Design the front undercarriage of a vertical-landing survey aircraft that weighs 15.4 kg at most. It hangs under the belly from four M4 threads, 24 mm apart lengthwise and 60 mm across, in posts of 11 mm diameter whose ends lie 177 mm above the ground. It has to give two feet about 400 mm apart, level with each other.

The aircraft comes down at up to 1 m/s on both feet while its rotors still carry its weight, so each foot takes 3.85 J. Sinking by more than about 29 mm would bring the nose propeller to the ground. Grass, dew and grit are normal. The yearly number is 150.

A spring that is also the leg needs no joints. I make it as one bow from foot to foot, in 6 mm 7075-T6, laser-cut and bent four times at 36 mm inside radius. Sheet that is already in the T6 state needs about 48 mm, eight times its thickness, and could crack at 36. So it is bought soft, in the O state, and hardened to T6 after bending. The screw holes lie near the bends, so they are drilled afterwards.

Each foot bears 168 mm outboard of its screws, and the bow gives about 12 N/mm there. Then 3.85 J makes √(2 x 12 x 3,850) = 304 N and 25 mm of travel, within the 29 mm allowed. The highest nominal stress is in the middle, where the bow is 30 mm wide: 304 x 168 / 180 mm³ = 284 MPa, against a yield near 500.

Bending falls towards the feet, so the width tapers from 30 to 20 mm above them and saves weight. At the screws it grows to 40 mm. Two 4.5 mm holes then leave 31 mm, slightly more than the middle has.

Soft grass decides the shape of the feet. Upright ends of 6 x 15 mm would press on the ground with 3.4 MPa at 304 N, and damp turf bears only about 1 MPa, so they would dig in and the nose propeller could touch the ground. So the lowest bends turn the ends outward to lie flat, and the width grows to 40 mm there. As the bow gives, each foot tips up by some 13° at its outer end and rolls onto its bend, whose underside has a radius of 42 mm. Only 1 mm deep in the turf, it bears on 18 x 40 mm with 0.42 MPa. Travel and sinking then come to 26 mm, still within the 29.

The model, in build123d:

```python
"""Front leg."""

import math
from build123d import *

CLEAR = {2.5: 2.9, 3: 3.4, 4: 4.5, 5: 5.5}
LEG_THICK = 6
LEG_RADIUS = 36
LEG_TOP = 177
LEG_HALF = [(60, LEG_TOP - LEG_THICK / 2), (178, LEG_THICK / 2), (218, LEG_THICK / 2)]  # the end lies flat on the ground, as a foot
LEG_LINE = [(-y, z) for y, z in LEG_HALF[::-1]] + LEG_HALF  # one bow, from foot to foot
LEG_WIDTHS = [(17, 30), (24, 40), (36, 40), (43, 30), (160, 20), (178, 40)]  # y, width; it is widest at the screws and the feet
LEG_SCREWS = (24, 60)
Z = Vector(0, 0, 1)
KEEP = Mode.INTERSECT


def grid(pitch_x, pitch_y, x=0):
    return [(x + i * pitch_x / 2, j * pitch_y / 2) for i in (-1, 1) for j in (-1, 1)]


def outline(corners, grow=0):
    """A face through anticlockwise corners (x, y, radius), moved outward by grow."""
    points, ends = [Vector(c[0], c[1]) for c in corners], []
    for k, corner in enumerate(corners):
        a, b = (points[k] - points[k - 1]).normalized(), (points[(k + 1) % len(points)] - points[k]).normalized()
        turn = math.atan2(a.cross(b).Z, a.dot(b))
        out = (a + b).cross(Z).normalized()
        point = points[k] + out * (grow / math.cos(turn / 2))
        radius = max(corner[2] + grow * math.copysign(1, turn), 0.5) if len(corner) > 2 and corner[2] else 0
        reach = radius * abs(math.tan(turn / 2))
        ends.append((point - a * reach, a, point + b * reach))
    edges = []
    for k, (start, heading, end) in enumerate(ends):
        edges.append(Edge.make_line(ends[k - 1][2], start))
        if (end - start).length > 1e-6:
            edges.append(Edge.make_tangent_arc(start, heading, end))
    return Face(Wire(edges))


def prism(face, z0, z1):
    return Solid.extrude(face.moved(Pos(0, 0, z0)), Z * (z1 - z0))


def strip(line, thick, radius):
    """The side of a strip that is bent along a centre line."""
    points = [Vector(*p) for p in line]
    heads = [(b - a).normalized() for a, b in zip(points, points[1:])]
    sides = []
    for hand in (1, -1):
        corners = []
        for k, point in enumerate(points):
            a, b = heads[max(k - 1, 0)], heads[min(k, len(heads) - 1)]
            out = (a + b).cross(Z).normalized()
            corner = point + out * (hand * thick / 2 / out.dot(a.cross(Z)))
            corners.append((corner.X, corner.Y, 0 if a is b else radius + thick * (a.cross(b).Z * hand > 0)))
        sides.append(corners)
    return outline(sides[0] + sides[1][::-1])


def leg_plan():
    """The bow, seen from above."""
    right = [*LEG_WIDTHS, (LEG_HALF[-1][0] + LEG_THICK, LEG_WIDTHS[-1][1])]
    edge = [(width / 2, -y) for y, width in right[::-1]] + [(width / 2, y) for y, width in right]
    return outline(edge + [(-x, y) for x, y in edge[::-1]])


with BuildPart() as leg:
    with BuildSketch(Plane.YZ):
        add(strip(LEG_LINE, LEG_THICK, LEG_RADIUS))
    extrude(amount=max(width for _, width in LEG_WIDTHS), both=True)
    add(prism(leg_plan(), -1, LEG_TOP + 1), mode=KEEP)
    with Locations(*[(x, y, LEG_TOP) for x, y in grid(*LEG_SCREWS)]):
        Hole(CLEAR[4] / 2, 2 * LEG_THICK)

result = leg.part
```
